- Carries gas from a valve's round chamber to its side flange.
- All distances are from the chamber's upright axis, along the tube's own axis, which meets it at 90°.
- Chamber: 304, 65 mm outside diameter, with a 34.8 mm round opening.
- Flange: 304, with a 38.25 mm socket 8.2 mm deep; its shoulder is at 56.5 mm and its bore is 34.8 mm.
- Both joints are welded from inside and must be vacuum tight.
- Load: 1 bar from outside, plus bending from the connected line, which is greatest at the chamber.
- The shop has no heavy forming press.
- Needed: 1,500 a year.

The bending load asks for a broad foot on the chamber, and without a press it cannot be drawn out of the chamber wall. The foot is therefore turned on the tube itself, from thick-walled 304 tube, the same steel as both neighbours.

The plain part is 38.1 mm outside and 34.8 mm inside. It slips into the socket with 0.15 mm of play and continues the bore without a step.

Towards the chamber the outside flares to 44 mm through a 13 mm radius that runs smoothly into the tube. At the two sides the seat on the chamber is 4.6 mm wide, measured square to the tube's axis, and the wall grows from 1.65 to 2.7 mm before the chamber's curve cuts it off; above and below, seat and wall stay 1.65 mm. The foot therefore helps only against sideways bending. A line that hangs on the flange bends the tube up and down, where the seat is no broader than the plain wall, so such a line needs its own support close to the flange.

A mill then copes the end to a 32.5 mm radius, so it sits on the chamber all round. A land about 0.3 mm high remains at the flare's toe in the middle of each side. Coping alone would let it run out about 4 mm either way from there and leave a knife edge of about 12°. Above the middle that edge lies almost in one plane, and below it in another, so a file laid straight across both sides, tilted 25° to the tube's plain end, first one way and then the other, takes it down to a flat about 0.2 mm wide, before the tube is handled or welded. The flats begin 2.3 mm either way from the middle of each side and run out at 12.4 mm, where the edge is a blunt 53°; the sharpest edge left is the land's own, at 47°. They cost the seat up to 0.6 mm of its width, but nothing in the middle of each side. A small ring, 0.3 mm proud, stands 34 mm from the chamber's axis.

CAD program (CadQuery, mm):

```python
"""Side tube. Along z from the axis of the shell (the chamber), whose upright axis is y here; its flared end is coped to sit on the shell."""

from math import sqrt
import cadquery as cq

KF_LAND = 4.5
TUBE_D = 38.1
PORT_D = 34.8
REACH = 61  # from the crossing of the axes to the side flange's outer face: 2.40 inch, as on KF40 elbows of inch tube
SHELL_D = 65
FLARE_R, FLARE_D = 13, 44
FLAT_AT, FLAT_SLOPE = 22.95, 0.466  # filed flats: where their planes meet on the tube's axis, and their rise, 25°
SEAM_AT, SEAM_W, SEAM_H = 34, 2, 0.3
FLARE_END = SHELL_D / 2 - sqrt(FLARE_R**2 - (FLARE_R - (FLARE_D - TUBE_D) / 2) ** 2)

r, end = TUBE_D / 2, REACH - KF_LAND
tube = (
    cq.Workplane("XZ")
    .moveTo(PORT_D / 2, end)
    .lineTo(r, end)
    .lineTo(r, SEAM_AT + SEAM_W / 2)
    .lineTo(r + SEAM_H, SEAM_AT)
    .lineTo(r, SEAM_AT - SEAM_W / 2)
    .lineTo(r, SHELL_D / 2)
    .tangentArcPoint((FLARE_D / 2, FLARE_END), relative=False)
    .lineTo(FLARE_D / 2, FLARE_END - 1)
    .lineTo(PORT_D / 2, FLARE_END - 1)
    .close()
    .revolve(360, (0, 0, 0), (0, 1, 0))
)
shell = cq.Workplane("XZ").circle(SHELL_D / 2).extrude(FLARE_D, both=True)

# Straight across both sides, the file takes off the knife edge that coping leaves beside each land
flats = (
    cq.Workplane("YZ")
    .moveTo(0, FLAT_AT)
    .lineTo(FLARE_D, FLAT_AT + FLAT_SLOPE * FLARE_D)
    .lineTo(FLARE_D, 0)
    .lineTo(-FLARE_D, 0)
    .lineTo(-FLARE_D, FLAT_AT + FLAT_SLOPE * FLARE_D)
    .close()
    .extrude(FLARE_D, both=True)
)

result = tube.cut(shell).cut(flats)
```
